This push rod carries a finger's tap down the axis of a counter bell to a clapper, then lets the clapper fly on. Measure down from the floor of the button's blind hole. The hole is M2 × 0.4 from 0.6 to 3.2 mm, then a 2.02 mm socket to 5.2 mm. Below are a 2.2 mm guide bore and a 2.6 mm clearance bore. At rest, the clapper's 2.5 mm bar lies 38.7 mm down and 3.8 mm off the axis, between cheeks 2.6 mm apart. It turns on a 7 mm arm about a pivot 41.7 mm down, 2.5 mm off the axis on the other side. The rod drives the bar 6 mm down; the bar then runs 0.7 mm ahead, and later lifts the rod until it meets a fixed lug 35.45 mm down, 3 to 5 mm off the axis. Slaps put 50 N on the button, 6.2 mm off the axis. At most 2 g; 3,000 a year.

The guide bore allows a 2 mm wire, and the slap bends it with 310 N·mm, or 395 MPa. Stainless spring steel 301 drawn to about 1200 MPa carries that, and the rod weighs about 1.3 g.

The foot is bent into an oblong eye round the bar. Its flat pushes the bar from above and meets the lug on the return, so one straight length serves both ends of the stroke. The eye is 4 mm high inside, which leaves 1.5 mm of slack for the 0.7 mm that the bar runs ahead. Its mouth faces the pivot, and the fixed arm length keeps the bar from leaving.

All bends lie in one plane, with a centreline radius of 3 mm, so the wire forms simply and fits between the cheeks.

The top has a dog point and a short M2 thread that stays wholly inside the button. The point is ground to length from the eye's flat, because that distance sets the button's height.

The model, in CadQuery:

```python
"""Rod, upright, with its origin on the shank's axis at the centreline of the eye's flat.

The floor of the button's hole is at ROD_H, 36.45 above the origin. GONG_Z, PIVOT_Z, BUTTON_Z and EYE_Z are heights above the counter, with the rod at rest.
"""

import cadquery as cq

GONG_H = 27
GONG_Z = 65
PIVOT_Z = 77
GUIDE_H = 15.5
STROKE = 6
BUTTON_FLOOR = 5.2
BUTTON_Z = GONG_Z + GONG_H + GUIDE_H + STROKE
BAR_D = 2.5
BAR_RISE = STROKE / 2
ROD_D = 2
POINT_D = 1.5
POINT_H = 1.2
BEND_R, EYE_FLAT, EYE_TAIL = 3, 2.5, 4
EYE_Z = PIVOT_Z + BAR_RISE + BAR_D / 2 + ROD_D / 2
ROD_H = BUTTON_Z + BUTTON_FLOOR - EYE_Z

shank, far = ROD_H - POINT_H, BEND_R + EYE_FLAT
wire = (
    cq.Workplane("YZ")
    .moveTo(0, shank)
    .lineTo(0, BEND_R)
    .tangentArcPoint((BEND_R, 0), relative=False)
    .lineTo(far, 0)
    .tangentArcPoint((far, -2 * BEND_R), relative=False)
    .lineTo(far - EYE_TAIL, -2 * BEND_R)
)
point = cq.Workplane("XY", origin=(0, 0, shank)).circle(POINT_D / 2).extrude(POINT_H)
rod = (
    cq.Workplane("XY", origin=(0, 0, shank))
    .circle(ROD_D / 2)
    .sweep(wire)
    .union(point)
)

result = rod
```
